Each wheel of an unsprung trailer turns on a fixed axle welded under the end of a cross beam. Distances run outwards from the wheel's middle plane.

- The beam's flat underside ends at -126 mm. At least 100 mm of weld length is needed, and the wheel's axis may lie 15 to 25 mm below the underside.
- Inner bearing 30206 (30 mm bore) sits from -33 to -16 mm, against a shoulder at -33 mm.
- Outer bearing 30205 (25 mm bore) sits from 14 to 30 mm and must slide for adjustment.
- A seal for a 36 mm shaft runs from -42 to -35 mm.
- Outside come a 3 mm washer, an M20 x 1.5 castle nut 22 mm high with 6 mm slots, and a 4 mm split pin.
- Load: 6.7 kN upwards at the middle plane, and 1.2 kN sideways at the ground, 270 mm below.
- Quantity: 2,000 a year.

I start from 38.1 mm square bar. Its flat side welds straight to the beam and puts the wheel's axis 19 mm below it. The square part runs from -236 to -50 mm, so 110 mm lies under the beam.

At the beam's end the upward load gives 844 N·m, or 92 MPa. The 30 mm journal's shoulder is worse once the side load counts: 221 + 324 = 545 N·m, or about 206 MPa. That is why I use C45, preheated for welding, and put a 0.8 mm fillet in that corner.

The outer end is turned in one chucking, so seal seat, journals and thread share an axis; the seats are then ground. The 25 mm journal stops at 28 mm, 2 mm short of the bearing's face, so the nut presses on the bearing and not on the shoulder. A relief ends the thread, and the split pin's hole at 52 mm meets the nut's slots.

The part in CadQuery (millimetres):

```python
"""Stub axle."""

import cadquery as cq

stub = 38.1
stub_x = 360
wheel_x = 596
inner_d = 30  # 30206 taper roller bearing
outer_d = 25  # 30205 taper roller bearing
cone_in = -33
cone_fit = 0.02
seal_d = 36
stub_neck, stub_waist, stub_step, stub_end = -50, 10, 28, 58
stub_fillet, seat_chamfer, thread_chamfer = 0.8, 0.5, 1.2
stub_thread = 20
relief_d = 17.7
relief_w = 3
split_z, split_d = 52, 4


def journal(d, start, end):
    return cq.Workplane("XY", origin=(0, 0, start)).circle(d / 2).extrude(end - start)


result = (
    cq.Workplane("XY", origin=(0, 0, stub_x - wheel_x))
    .rect(stub, stub)
    .extrude(wheel_x + stub_neck - stub_x)
    .union(journal(seal_d, stub_neck, cone_in).faces(">Z").chamfer(seat_chamfer))
    .union(journal(inner_d - cone_fit, cone_in, stub_waist).faces(">Z").chamfer(seat_chamfer))
    .union(journal(outer_d - cone_fit, stub_waist, stub_step).faces(">Z").chamfer(seat_chamfer))
    .union(journal(relief_d, stub_step, stub_step + relief_w))
    .union(journal(stub_thread, stub_step + relief_w, stub_end).faces(">Z").chamfer(thread_chamfer))
)

# root of the inner bearing seat
r = inner_d / 2 + 0.5
result = result.edges(
    cq.selectors.BoxSelector((-r, -r, cone_in - 0.1), (r, r, cone_in + 0.1), boundingbox=True)
).fillet(stub_fillet)

# split pin hole
split_hole = (
    cq.Workplane("XZ", origin=(0, 0, split_z))
    .circle(split_d / 2)
    .extrude(stub_thread, both=True)
)
result = result.cut(split_hole)
```
